On an off-road cart's mast, this enclosure shelters a receiver with a 160 mm dipole strip and, above them, a fan-cooled video transmitter, 36 mm square with screws on a 30.5 mm pitch; it is conformal-coated and its fan is IP55. It closes on a 45 × 295 mm back plate with a 1 mm seal. From that plate's lower edge and centreline, six 2.9 mm screws enter at 8, 150 and 283 mm up, 18 mm to each side. A 52 × 59 mm cover with the air inlet closes the transmitter's bay from the left, screwed 3.5 mm in from its corners. A camera bracket stands on the right at 295 mm up, on two 2.9 mm screws: one 34 mm ahead of the plate's rear face and 10 mm right of its centreline, the other 25 mm ahead and 16 mm right. A 4 mm cable links both bays, two camera leads of 2 and 3 mm leave the upper one toward the rear, and a 6.35 mm antenna socket points upward. Rain and 5 g jolts are normal. At 150 a year, moulds can't be paid for.

Two bays open in different directions, one to the back plate and one to the left, so a mould would need slides, and moulds are excluded anyway. Sintered PA12 makes it in one piece and lets radio waves through.

The lower bay is 45 mm wide and 39 mm deep with 2 mm walls. Six 9 mm square bosses take the screws. Its roof is 6 mm thick, because the camera bracket's screws bite there.

The upper bay, 52 × 59 × 19.5 mm, stands on the left half of the roof and leaves the right half to the camera. Its floor reaches 4 mm back, over the seal and the back plate's top edge. As each sintered part may be about 0.3 mm out, the two could jam if they met with no gap, so the floor's underside is relieved by 0.6 mm there, which leaves 1.4 mm of floor. The cover's lower edge runs over the same plate and over the roof, so the cover's designer is asked to trim that edge by 0.6 mm and leave the screw holes where they are. The camera bracket's foot reaches back over the plate too, so its designer is asked to relieve the foot's underside by 0.6 mm there, behind the roof. Four posts, 5.5 mm thick, hold the transmitter off the wall. Warm air leaves through an 11 × 16 mm window toward the rear, with a 2 mm lip that sheds drips.

An open window lets some rain in, so an 18 mm wide slot at floor level drains the upper bay over the roof. The 8 mm cable passage has a collar 3 mm above that floor and is potted. A 4 mm hole drains the lower bay.

The model, in CadQuery:

```python
"""Radio housing. The long housing, open toward the mast, with the video transmitter's tray on top."""

import cadquery as cq

VENT_D = 4  # drain of the lower bay
RADIO_X = -31
RADIO_D = 43
RADIO_W = 45
RADIO_L = 295
BACK_T = 3
PRINT_WALL = 2
RADIO_TOP = 6
RADIO_SCREWS = [(y, z) for y in (-18, 18) for z in (8, 150, 283)]
RADIO_GASKET_SET = 1
RADIO_BOSS = 9
RADIO_MOUTH = -BACK_T - RADIO_GASKET_SET
SEAL_D = 8  # potted cable holes
PILOT_22 = 1.7
PILOT_29 = 2.3
HEAD_W = 52
HEAD_H = 59
HEAD_D = 19.5
HEAD_RELIEF = 0.6  # gap over the back plate's top edge, as each sintered part may be 0.3 out
HEAD_SCREW_IN = 3.5
HEAD_SCREWS = [(-HEAD_W / 2 + a * (HEAD_W / 2 - HEAD_SCREW_IN), HEAD_H / 2 + b * (HEAD_H / 2 - HEAD_SCREW_IN)) for a in (-1, 1) for b in (-1, 1)]
FAN_AT = (-28, 26)
WINDOW, WINDOW_Z, WINDOW_LIP = (11, 16), 30, 2
RADIO_HOLES_X, RADIO_HOLES_Z, RADIO_HOLE = (-36.5, -28), 291, 2.5
VTX_PITCH, VTX_Y, SMA_AT = 30.5, -5, (-34, -11)
YOKE_SCREWS = [(-65, 10), (-56, 16)]  # camera bracket, from an axis 31 mm behind the back plate's rear face, which is x = 0

housing = (
    cq.Workplane("XY", origin=(-RADIO_D, 0, 0))
    .box(RADIO_D + RADIO_MOUTH, RADIO_W, RADIO_L, centered=(False, True, False))
    .edges("|Z and <X")
    .fillet(1.5)
)
housing = housing.cut(
    cq.Workplane("XY", origin=(PRINT_WALL - RADIO_D, 0, PRINT_WALL))
    .box(RADIO_D - PRINT_WALL, RADIO_W - 2 * PRINT_WALL, RADIO_L - PRINT_WALL - RADIO_TOP, centered=(False, True, False))
)

mouth = cq.Workplane("YZ", origin=(RADIO_MOUTH, 0, 0)).pushPoints(RADIO_SCREWS)
housing = housing.union(mouth.rect(RADIO_BOSS, RADIO_BOSS).extrude(-11))
housing = housing.cut(
    cq.Workplane("YZ", origin=(RADIO_MOUTH, 0, 0)).pushPoints(RADIO_SCREWS).circle(PILOT_29 / 2).extrude(-8.5)
)
housing = housing.cut(
    cq.Workplane("XZ", origin=(0, -RADIO_W / 2, 0))
    .pushPoints([(x, RADIO_HOLES_Z) for x in RADIO_HOLES_X])
    .circle(RADIO_HOLE / 2)
    .extrude(-PRINT_WALL / 2)
)

housing = housing.union(
    cq.Workplane("XY", origin=(-HEAD_W, -HEAD_D, RADIO_L)).box(HEAD_W, HEAD_D, HEAD_H, centered=False)
)
housing = housing.cut(
    cq.Workplane("XY", origin=(RADIO_MOUTH, 0, RADIO_L))
    .box(3 * PRINT_WALL, RADIO_W, HEAD_RELIEF, centered=(False, True, False))
)  # the tray's floor clears the back plate
tray = (
    cq.Workplane("XZ", origin=(0, -PRINT_WALL, RADIO_L))
    .center(-HEAD_W / 2, HEAD_H / 2)
    .rect(HEAD_W - 2 * PRINT_WALL, HEAD_H - 2 * PRINT_WALL)
    .extrude(HEAD_D - PRINT_WALL)
)
corners = (
    cq.Workplane("XZ", origin=(0, -PRINT_WALL, RADIO_L))
    .pushPoints(HEAD_SCREWS)
    .rect(2 * HEAD_SCREW_IN, 2 * HEAD_SCREW_IN)
    .extrude(HEAD_D - PRINT_WALL)
)
housing = housing.cut(tray.cut(corners))
housing = housing.cut(
    cq.Workplane("XZ", origin=(0, -HEAD_D, RADIO_L)).pushPoints(HEAD_SCREWS).circle(PILOT_29 / 2).extrude(-8.5)
)

fan_origin = (FAN_AT[0], 0, RADIO_L + FAN_AT[1])
housing = housing.union(
    cq.Workplane("XZ", origin=fan_origin).rarray(VTX_PITCH, VTX_PITCH, 2, 2).circle(2.75).extrude(-VTX_Y)
)
housing = housing.cut(
    cq.Workplane("XZ", origin=fan_origin).rarray(VTX_PITCH, VTX_PITCH, 2, 2).circle(PILOT_22 / 2).extrude(-VTX_Y)
)
housing = housing.cut(
    cq.Workplane("XY", origin=(*SMA_AT, RADIO_L + HEAD_H)).circle(3.25).extrude(1.5 * PRINT_WALL, both=True)
)  # SMA bulkhead socket

# the air leaves rearward, beside the camera leads, by a window with a drip lip
window = cq.Workplane("XY", origin=(0, -HEAD_D / 2, RADIO_L + WINDOW_Z))
housing = housing.union(
    window.box(WINDOW_LIP, WINDOW[0] + 2 * WINDOW_LIP, WINDOW[1] + 2 * WINDOW_LIP, centered=(False, True, True), combine=False)
)
housing = housing.cut(window.box(3 * PRINT_WALL, *WINDOW, combine=False))
housing = housing.cut(
    cq.Workplane("XY", origin=(FAN_AT[0], 0, RADIO_L + PRINT_WALL))
    .box(18, 3 * PRINT_WALL, 3, centered=(True, True, False))
)  # drains the tray over the housing's roof

cable_origin = (FAN_AT[0], -HEAD_D / 2, RADIO_L + PRINT_WALL)
housing = housing.union(
    cq.Workplane("XY", origin=cable_origin).circle(SEAL_D / 2 + 1.5).extrude(BACK_T)
)  # the cable way stands above the tray's floor
housing = housing.cut(
    cq.Workplane("XY", origin=cable_origin).circle(SEAL_D / 2).extrude(1.5 * RADIO_TOP, both=True)
)
housing = housing.cut(
    cq.Workplane("XY", origin=(3 * PRINT_WALL - RADIO_D, 0, 0)).circle(VENT_D / 2).extrude(1.5 * PRINT_WALL, both=True)
)  # drain
housing = housing.cut(
    cq.Workplane("XY", origin=(0, 0, RADIO_L))
    .pushPoints([(x - RADIO_X, y) for x, y in YOKE_SCREWS])
    .circle(PILOT_29 / 2)
    .extrude(1.5 * RADIO_TOP, both=True)
)

result = housing
```
